Inside a carburetor's fuel bowl, a float swings on a 2.5 mm pin, 18 mm long, and this part carries the pin. Measured from the pin's axis, the bowl offers a flat pad, 33 mm towards the float, with two M3 threads 23.8 mm below the axis and 8.4 mm apart. The pad is 16 mm wide and reaches from 19.8 to 27.8 mm below the axis. The float's arm has two ears, 11.9 mm over their outsides, and an 8 mm wide strip whose underside lies 4.6 mm below the axis when level. The float may drop only 11° from there. At the pin the bowl's pocket is 18.4 mm wide. Its floor rises by 1° towards the pin, and 14 mm short of the pin it lies 15.7 mm below the axis. Forces stay near 1 N, but the part lives in petrol and shakes with the engine. Yearly need: 60,000.

With forces of about 1 N, stiffness and position matter more than strength, so 1 mm DC01 sheet is enough. It is stamped, bent and zinc plated.

The foot covers the pad and takes two screws in 3.4 mm holes, whose play lets the float be lined up. Above it a crosspiece carries two arms, folded back at right angles to reach the pin, 33 mm away. Their inner faces are 12.5 mm apart, which leaves the ears about 0.27 mm a side. The pin holes are 2.6 mm. Over the arms the bracket is 14.5 mm wide; the pin stands out at both ends, and the pocket's walls keep it from sliding out. The lower edge of crosspiece and arms lies 15.2 mm below the axis, which leaves about 0.5 mm to the pocket's floor; at 15.8 mm the arms would foul it by about 0.1 mm.

The crosspiece doubles as the drop stop. Its top edge lies 11.3 mm below the axis, and the float's strip comes down on it after 11°. That saves a separate tab and a third bend.

The part in CadQuery (millimetres):

```python
"""Float bracket.

y points up from the height of the pin's axis. The foot's face at z = 1 lies on the bowl's pad, and the pin's axis is at z = 34.
HINGE_Z and the heights in BRACKET_SCREWS count from the carburetor's underside.
"""

from math import pi, sqrt
import cadquery as cq

SIDES = (-1, 1)


def both(half):
    """An outline that is symmetric about x = 0, from its right half."""
    return [*half, *((-x, *rest) for x, *rest in reversed(half))]


def neutral(r):
    """The neutral fibre of a bend of radius r, both in thicknesses."""
    return 0.38 if r <= 1 else 0.43


HINGE_Z = 52.3
BRACKET_SCREWS = [(i * 4.2, 28.5) for i in SIDES]
# Right half of the flat blank: x, y, corner radius; the lower edge at y = -15.2 clears the pocket's floor
FLOAT_BRACKET = [(8, -28, 2), (8, -19.5, 1), (5, -18.5, 0.5), (5, -15.2, 0.5), (28, -15.2, 6), (43, -3, 3), (43, 3.3, 3), (37.5, 3.3, 3), (23, -11.3, 3)]
FLOAT_BRACKET_EYE = 39.57

t = 1
r = 0.6 * t  # inside radius of the bends
bend_x, bend_low, bend_high = 6.4, -15.2, -11.3
zone = pi / 2 * (0.6 + neutral(0.6)) * t
bend_start, bend_end = bend_x - zone / 2, bend_x + zone / 2


def outline(corners):
    """A flat plate with rounded corners."""
    plate = cq.Workplane("XY").polyline([c[:2] for c in corners]).close().extrude(t)
    for x, y, radius in corners:
        if radius:
            corner = cq.selectors.NearestToPointSelector((x, y, t / 2))
            plate = plate.edges("|Z").edges(corner).fillet(radius)
    return plate


# Base plate, up to the bends
base = (
    outline(both(FLOAT_BRACKET[:4] + [(bend_start, bend_low, 0), (bend_start, bend_high, 0)]))
    .pushPoints([(x, z - HINGE_Z) for x, z in BRACKET_SCREWS])
    .circle(3.4 / 2)
    .cutBlind(t)
)

# Arm with the eye, drawn flat and folded up
arm = (
    outline([(bend_end, bend_high, 0), (bend_end, bend_low, 0)] + FLOAT_BRACKET[4:])
    .pushPoints([(FLOAT_BRACKET_EYE, 0)])
    .circle(2.6 / 2)
    .cutBlind(t)
    .translate((-zone, 0, 0))
    .rotate((bend_start, 0, r + t), (bend_start, -1, r + t), 90)
)

# Bend between base and arm
s = sqrt(0.5)
knuckle = (
    cq.Workplane("XZ", origin=(0, bend_high, 0))
    .moveTo(bend_start, 0)
    .threePointArc((bend_start + (r + t) * s, (r + t) * (1 - s)), (bend_start + r + t, r + t))
    .lineTo(bend_start + r, r + t)
    .threePointArc((bend_start + r * s, r + t - r * s), (bend_start, t))
    .close()
    .extrude(bend_high - bend_low)
)

result = (
    base
    .union(knuckle)
    .union(arm)
    .union(knuckle.mirror("YZ"))
    .union(arm.mirror("YZ"))
)
```
